- Guide in the mouth of a hand truck's outer handle tube. This part lines one broad side; a second one faces it. Four in a truck, 200,000 a year.
- Outer tube: aluminium, bore 20 x 30 mm, 1 mm walls. Datum is its mouth.
- A 17 x 27 mm aluminium tube slides through and must not touch the outer one.
- A plug of 19.5 x 29.5 mm on the sliding tube's foot must be stopped 91 mm below the mouth. The pull is 300 N per tube, shared by the two parts.
- A lock bolt's 6.5 mm tip travels up the middle of one narrow side and must pass freely.
- A plastic crossbar's socket wraps the tube's outside here, with walls 3 mm thick. It has to be held to the tube as well. Its lip, 2.5 mm thick, lies over the mouth and has an opening of 20.2 x 30.2 mm.
- An 8 mm hole runs through socket and tube on both broad sides, 10 mm below the mouth.
- It goes in through the mouth, by hand. Rain and grit get in.

Acetal slides well on anodised aluminium and hardly swells in rain, so this is an acetal moulding.

It is a channel 94 mm long with 1.2 mm walls, which fills the gap between the tubes and leaves 0.3 mm of play a side: 0.2 mm inside the bush and 0.1 mm behind it. Its top stands 3 mm out of the mouth, through the socket's lip, so its lower end is the stop at 91 mm. The side walls end 4 mm short of the tube's middle, so two facing parts leave an 8 mm gap for the 6.5 mm bolt tip. A closed sleeve would block it.

One hollow stud, 7.9 mm across and 3.9 mm long, does all the fastening. It passes through the tube's wall and into the crossbar's socket, so it hangs the bush and pins the crossbar without a screw. Half the pull, 150 N, shears about 31 mm² of stud: 5 MPa. The sliding tube then keeps the stud from backing out.

The channel is open toward the mould's parting and the stud points along the draw, so no slide is needed.

CAD program (CadQuery, mm):

```python
"""Lower bush. Lines a broad side, so that the bolts' tips run in the gaps between the halves.

Y points up the tube, and Y = 0 is the bush's top, 3 mm above the tube's mouth. Z = 0 is the tube's middle.
"""

import math

import cadquery as cq

DRAFT = 1
OUTER = (22, 32, 348)
TUBE_WALL, TUBE_R = 1, 3
LINER_L = 94
LINER_T = 1.2
LINER_GAP = 8
FIT = 0.2
STUD_DOWN = 13
LOWER_STUD = (8, 3.9)


def inside(tube, play):
    return tube[0] - 2 * TUBE_WALL - play, tube[1] - 2 * TUBE_WALL - play


def bush_room(across, through):
    top, bottom = through / 2 - LINER_T, -LINER_T
    u = across / 2 - LINER_T
    spread = (top - bottom) * math.tan(math.radians(0.5))
    return (
        cq.Workplane("XZ", origin=(0, 1, 0))
        .polyline([(-u - spread, bottom), (u + spread, bottom), (u, top), (-u, top)])
        .close()
        .extrude(LINER_L + 2)
        .edges("|Y and >Z")
        .fillet(2.5)
    )


def half_bush(across, through, stud):
    """Two of these guide the next tube and stop its plug; each hangs by a stud in the wall of its own tube. Z runs along the stud"""
    (diameter, length), back, edge = stud, through / 2, LINER_GAP / 2
    bush = (
        cq.Workplane("XY", origin=(0, -LINER_L / 2, edge))
        .rect(across, LINER_L)
        .extrude(back - edge, taper=0.5)
        .edges("|Y and >Z")
        .fillet(TUBE_R - TUBE_WALL)
    )
    peg = (
        cq.Workplane("XY", origin=(0, -STUD_DOWN, back))
        .circle((diameter - 0.1) / 2)
        .extrude(length, taper=0.5)
        .faces(">Z")
        .edges()
        .fillet(0.4)
    )
    depth = 2 * LINER_T
    bore = (
        cq.Workplane("XY", origin=(0, -STUD_DOWN, back - depth))
        .circle((diameter - 3.2) / 2 + depth * math.tan(math.radians(DRAFT)))
        .extrude(depth + length - 1.5, taper=DRAFT)
    )
    return bush.union(peg).cut(bore).cut(bush_room(across, through))


LOWER_BUSH = inside(OUTER, FIT)[::-1]

result = half_bush(*LOWER_BUSH, LOWER_STUD)
```
